- Output shaft of a worm gearmotor: it carries the toothed wheel and drives the customer's shaft, which passes through it.
- Datum: the wheel's mid-plane, z = 0.
- Customer's shaft: 18 mm, so an 18 H8 bore, with a 6 mm keyway 20.8 mm over bore and slot. Ends level with the housing at z = ±39 mm.
- Two bearings 30 × 55 × 13, their inner faces at z = ±15.
- Two seal lips for a 30 mm shaft, between z = ±31.5 and ±38.5.
- A bronze toothed rim, 18 mm wide, tooth roots at 27.6 mm radius. It must not slip at 40 N m or shift under 190 N along the axis.
- Side load 1,440 N at one end; 100 rpm.
- Yearly need: 10,000.

Bearings, seals and the customer's shaft leave a 6 mm wall, and 2.8 mm at the keyway's corners, so this is a steel part. C45 is turned from thick tube, the keyway is broached right through and the journals are ground to 30.01 mm for a press fit.

The side load bends the hub by 1,440 × 17.5 mm = 25 N m at the bearing. On a 30/18 mm section that is 11 MPa, a little more across the keyway.

The rim is cast round a collar 44 mm across and 8 mm wide, which locks it along the axis. Six round notches, 3 mm deep, lock it against turning: 40 N m at about 20.5 mm radius is 1,950 N on 6 × 3 × 8 mm², or 14 MPa. The collar stays 5.6 mm inside the tooth roots. On both sides of it, 36 mm shoulders stop the bearings.

The seals' oil lips run on the full journal at z = ±33.5, and their dust lips at ±38.4, only 0.6 mm from the ends. So the lead-in outside is just 0.3 × 0.3 mm and starts at ±38.7. One of 0.5 × 1 mm would start at ±38 and take the radius under the dust lips down to 14.8 mm: they would miss the hub by 0.2 mm and keep no dust out. The short lead-in is too steep and shallow to spread the lips, so the seals go on over a tapered sleeve.

CAD program (CadQuery, mm):

```python
"""Hollow hub."""

import cadquery as cq

LEAD_IN = 0.5
OUTPUT_BEARING = (30, 55, 13)  # 6006
JOURNAL_OVER = 0.01  # k5 and k6
SPIGOT_Z = 39
OUTPUT_BEARING_Z = 15
HUB_L, HUB_BORE_D, HUB_KEY_W, HUB_KEYWAY = 2 * SPIGOT_Z, 18, 6, 11.8  # NMRV 040: 18 H8, DIN 6885 keyway 20.8 over the bore
HUB_SHOULDER_D, HUB_COLLAR_D, HUB_COLLAR_W = 36, 44, 8
HUB_LEAD_IN = 0.3  # outside: the seals' dust lips run 0.6 from the ends
HUB_NOTCHES, HUB_NOTCH_D, HUB_NOTCH_DEPTH = 6, 12, 3  # across the collar: the bronze runs into them


def hub_section():
    """From an end to the collar."""
    journal, end, shoulder = (OUTPUT_BEARING[0] + JOURNAL_OVER) / 2, HUB_L / 2, HUB_SHOULDER_D / 2
    return [
        (journal - HUB_LEAD_IN, end),
        (journal, end - HUB_LEAD_IN),
        (journal, OUTPUT_BEARING_Z),
        (shoulder, OUTPUT_BEARING_Z),
        (shoulder, HUB_COLLAR_W / 2),
    ]


bore, end = HUB_BORE_D / 2, HUB_L / 2
half = [(bore, end - LEAD_IN), (bore + LEAD_IN, end), *hub_section(), (HUB_COLLAR_D / 2, HUB_COLLAR_W / 2)]

# The collar locks the rim along the hub, and by its notches against turning.
notches = (
    cq.Workplane("XY")
    .polarArray((HUB_COLLAR_D + HUB_NOTCH_D) / 2 - HUB_NOTCH_DEPTH, 180 / HUB_NOTCHES, 360, HUB_NOTCHES)
    .circle(HUB_NOTCH_D / 2)
    .extrude(HUB_COLLAR_W, both=True)
)
keyway = cq.Workplane("XY").box(HUB_KEYWAY, HUB_KEY_W, HUB_L, centered=(False, True, True))

hub = (
    cq.Workplane("XZ")
    .polyline(half + [(r, -z) for r, z in reversed(half)])
    .close()
    .revolve(360, (0, 0, 0), (0, 1, 0))
    .cut(notches)
    .cut(keyway)
)

result = hub
```
